Job: bridge the ends of two 160 A busbars. Two of these plates clamp each pole, one on either face; 40,000 a year.

The bars are aluminium, 4 x 25 mm on edge, with their ends 34 mm apart about the bolt axis. They are pushed in endwise between the slack plates, which a soft ring holds about a bar's thickness apart. An insulating sleeve of 16 mm passes through at the axis, and the clamping force is 10.4 kN.

Behind each plate, except the last in the stack, lies an insulator 124 mm long. Its four raised pads leave a channel 28.2 mm wide along the bars and one 30.4 mm wide across them at the bolt. Earthed covers lie 31 mm above and below the axis. The slack stack can drop 1.75 mm and must still keep 8 mm of air. The plate should run no hotter than the bars, and its contact must stay good for decades.

Copper, 3 mm thick and silvered, keeps the contact resistance low against the tinned bars. The plate is 28 mm wide to sit in its channel, and its flat part overlaps each bar by about 30 mm.

The sleeve hole is the problem. At 16.4 mm it would leave only 11.6 mm of a 28 mm strip. I widen the middle to 42 mm over a length of 30, which brings the section at the hole to 25.6 x 3 = 77 mm², close to the 84 elsewhere. Two plates then carry about 1 A/mm². The same hump keys into the cross channel and stops the plate sliding when a bar is pushed in. The last plate has no channel: the sleeve stops it sliding, but only friction keeps it from turning, so the fitter must see that it lies level before the bars go in. The hump's height is set by air: 31 - 21 - 1.75 = 8.25 mm.

Both ends flare outward by 15 degrees over 8 mm, so a pair opens to about 8 mm for a 4 mm bar. A progressive die pierces, trims and flares the plate, with the humps carrying the strip. Tumbling removes burrs before plating.

The model, in build123d:

```python
"""Contact plate. Its flared ends lead the bars in.
Drawn flat: z runs along the bolt axis from the face on the bars, and y is up in the joint."""

from math import radians, tan
from build123d import *

PLATE_L = 94
PLATE_H = 28
HUMP_L = 30
HUMP_H = 46
CONTACT_T = 3
CONTACT_HUMP_H = 42  # 8 of air to the cover when the slack stack has dropped
FLARE_L = 8
FLARE = 15
SLEEVE_D = 16


def strip(points, t, r):
    """The section of a bent sheet along its middle line, with the inside radius r."""
    points, normal = [Vector(p) for p in points], Vector(0, 0, t / 2)
    with BuildSketch() as section:
        with BuildLine():
            for line in (points, points[::-1]):  # out along one face, back along the other
                ways = [(b - a).normalized() for a, b in zip(line, line[1:])]
                last = line[0] + ways[0].cross(normal)
                for corner, a, b in zip(line[1:], ways, ways[1:]):
                    setback = (r + t / 2) * (a - b).length / (a + b).length
                    flat = Line(last, corner - a * setback + a.cross(normal))
                    last = corner + b * setback + b.cross(normal)
                    TangentArc(flat @ 1, last, tangent=a)
                Polyline(last, line[-1] + ways[-1].cross(normal), line[-1] - ways[-1].cross(normal))
        make_face()
    return section.sketch


def joint_outline(hump=HUMP_H):
    """The hump makes up for the section that the bolt hole takes, and keys into the insulator."""
    with BuildSketch() as outline:
        Rectangle(PLATE_L, PLATE_H)
        Rectangle(HUMP_L, hump)
        fillet(outline.vertices(), 2)
    return outline.sketch


x, z = PLATE_L / 2 + 1.5, CONTACT_T / 2
tip, rise = x + FLARE_L, FLARE_L * tan(radians(FLARE))
with BuildPart() as part:
    extrude(joint_outline(CONTACT_HUMP_H), CONTACT_T)
    extrude(Plane.XZ * strip([(-tip, z + rise), (-x, z), (x, z), (tip, z + rise)], CONTACT_T, CONTACT_T), PLATE_H / 2, both=True)
    Hole(SLEEVE_D / 2 + 0.2)

result = part.part
```
